The front fork of a wheelchair swivels on this vertical stem, 600 of which are needed a year.

Heights are from the underside of the fork's crown, upward.
- Crown: 4.76 mm thick, hole 12.3 mm.
- Two 6001 bearings (bore 12 mm) at 21 to 29 and 56 to 64 mm, with spacers between crown and bearings.
- Above them, a 3 mm spacer of 10.2 mm bore and an M10 lock nut 11.4 mm high. A cover lies at 80 mm.
- Below the crown, the tyre passes about 15 mm down at 12 mm from the axis.
- It must be tightened from below with the wheel out.
- Worst load: a 1 kN horizontal knock at the wheel's axle, 110.5 mm below the datum.
- Wet floors and yards.

The knock decides the material. At the lower bearing's middle it bends the stem with 1000 × 0.1355 = 136 N m. If the 12 mm shank took all of it, the stress would be 800 MPa. Quenched and tempered 42CrMo4, in the 25 mm bar that the head needs, yields at about 750 MPa, twice as much as structural steel. The clamped spacers must take the rest, which a knock test has to prove.

The stem is turned in line: a head 24 mm across and 5 mm thick, which clears the tyre, an 11.99 mm shank for the bearings, then M10. An undercut of 7.7 mm ends the thread at 66.65 mm. The spacer bridges it, so the nut, starting at 67 mm, sits wholly on thread. The end stands at 79.4 mm, just under the cover.

A 6 mm hexagon broached into the head takes the key from below. Zinc plating keeps off rust.

The model, in CadQuery:

```python
"""Caster stem."""

import math
import cadquery as cq

BLOCK_Z = 232
BLOCK_H = 60
UPPER_SEAT = 24
FORK_Z = 212
STEM_D, STEM_HEAD, STEM_HEAD_H = 12, 24, 5
RELIEF_D, RELIEF_L = 7.7, 3.15  # thread undercut for M10


def lathed(profile):
    """A solid turned about z from the corners (r, z) of its half section."""
    return cq.Workplane("XZ").polyline(profile).close().revolve(360, (0, 0, 0), (0, 1, 0))


def bore(z, diameter, depth):
    """The room that a drill leaves, upwards from a height on the axis."""
    return lathed([(0, z), (diameter / 2, z), (diameter / 2, z + depth), (0, z + depth + 0.3 * diameter)])


def hexagon(across_flats, low, high):
    return cq.Workplane("XY", origin=(0, 0, low)).polygon(6, 2 * across_flats / math.sqrt(3)).extrude(high - low)


def tube(outside, inside, low, high):
    return cq.Workplane("XY", origin=(0, 0, low)).circle(outside / 2).circle(inside / 2).extrude(high - low)


STEM_SEAT = BLOCK_Z + BLOCK_H - UPPER_SEAT + 8 - FORK_Z  # the top of the upper bearing, from the crown's underside
NUT_SPACER_L = 3  # bridges the undercut, so that the whole nut is on the thread
STEM_L = STEM_SEAT + NUT_SPACER_L + 12.4

stem = (
    lathed([
        (0, -STEM_HEAD_H),
        (STEM_HEAD / 2 - 1, -STEM_HEAD_H),
        (STEM_HEAD / 2, 1 - STEM_HEAD_H),
        (STEM_HEAD / 2, 0),
        (STEM_D / 2 - 0.005, 0),
        (STEM_D / 2 - 0.005, STEM_SEAT - 1),
        (5.5, STEM_SEAT - 0.5),
        (5, STEM_SEAT - 0.5),
        (5, STEM_L - 1),
        (4, STEM_L),
        (0, STEM_L),
    ])
    .cut(tube(STEM_D, RELIEF_D, STEM_SEAT - 0.5, STEM_SEAT - 0.5 + RELIEF_L))
    .cut(hexagon(6, -STEM_HEAD_H, 0))
    .cut(bore(-STEM_HEAD_H, 6.2, 7))
)

result = stem
```
